The upper deck of a spraying drone's body ties together eight tube clamps, which stand on the diagonals 112 and 167 mm from the centre, each with two M4 threads 20 mm either side of its diagonal; at full thrust an arm brings 110 N m to its pair of clamps, shared with a lower deck 46 mm beneath. From above, a key must reach two M3 screws per clamp, 6.5 mm inward and outward of its middle and 24.5 mm to the left looking out, and a 7.6 mm screw head stands on top of each outer clamp's middle. With x to the right as seen from the front and y to the rear, the deck also carries a mast on an M5 screw at (0, 162) and an 8 mm socket at (20, 156), keeps a 140 mm square circuit board, its corners cut off 25 mm along each side, under its centre within reach, and stays inside a shell 175 mm from the centre at front and rear and 160 mm at the sides; 1,000 are needed a year.

Treated as one flange of a beam, the deck takes 110 N m / 46 mm = 2.4 kN in its own plane from each arm. Over four M4 screws that is 600 N each, or 75 MPa of bearing in 2 mm sheet, so 2 mm of 7075 is enough. All features are flat outlines, which suits laser cutting without a tool; anodising follows.

The outline follows the clamps' corners, and a tail 44 mm wide at its end runs back to y = 172 for mast and socket. A 150 mm octagonal opening lets the board be reached and lifted out. Four slots outside it save weight and leave webs of 14 and 16 mm beside the opening.

Clamp screws pass 4.5 mm holes. Further 4.5 mm holes admit the key to the pinch screws, and 8.5 mm holes clear the heads on the outer clamps.

The part in CadQuery (millimetres):

```python
"""Top plate."""

import cadquery as cq

PLATE_T = 2
CLAMP_R = (112, 167)
CLAMP_SCREW = 20
CLAMP_PINCH = [(-6.5, 24.5), (6.5, 24.5)]
TOP_PLATE, HATCH = [(104, -149), (149, -104), (126, -55)], (150, 16)  # a quarter of its outline; its opening
MAST_Y = 162


def outline(points, radius):
    """A closed polygon as a plate, with rounded corners."""
    return cq.Workplane("XY").polyline(points).close().extrude(PLATE_T).edges("|Z").fillet(radius)


ROOTS = [cq.Location((0, 0, 0), (0, 0, 1), 90 * k - 45) for k in range(4)]  # x points out along each root tube, the front right one first
ANTENNA_LEAD, ANTENNA_SOCKET = (20, MAST_Y - 6), 8  # place and diameter of the M8 socket, which takes the plug of an antenna's lead from above
CLAMPS = [root * cq.Location((r, 0, 0)) for root in ROOTS for r in CLAMP_R]
CLAMP_SCREWS = [(clamp * cq.Location((0, y, 0))).toTuple()[0] for clamp in CLAMPS for y in (-CLAMP_SCREW, CLAMP_SCREW)]
PINCHES = [(clamp * cq.Location((x, y, 0))).toTuple()[0] for clamp in CLAMPS for x, y in CLAMP_PINCH]
LOCATORS = [(root * cq.Location((CLAMP_R[1], 0, 0))).toTuple()[0] for root in ROOTS]


def octagon(width, corner):
    far, near = width / 2, width / 2 - corner
    return [(far, -near), (far, near), (near, far), (-near, far), (-far, near), (-far, -near), (-near, -far), (near, -far)]


right = [(45, -138), *TOP_PLATE, *[(x, -y) for x, y in reversed(TOP_PLATE)], (50, 138), (22, MAST_Y + 10)]
plate = (
    outline(right + [(-x, y) for x, y in reversed(right)], 6)
    .cut(outline(octagon(*HATCH), 10))
    .faces(">Z")
    .workplane(origin=(0, 0, PLATE_T))
    .pushPoints(CLAMP_SCREWS)
    .hole(4.5)
    .pushPoints(PINCHES)
    .hole(4.5)  # a key reaches the pinch screws
    .pushPoints(LOCATORS)
    .hole(8.5)
    .pushPoints([ANTENNA_LEAD])
    .hole(ANTENNA_SOCKET + 0.2)
    .pushPoints([(0, MAST_Y)])
    .hole(5.5)
    .pushPoints([(0, -106), (0, 106)])
    .slot2D(90, 30)
    .cutThruAll()
    .pushPoints([(-101, 0), (101, 0)])
    .slot2D(76, 24, 90)
    .cutThruAll()
)

result = plate
```
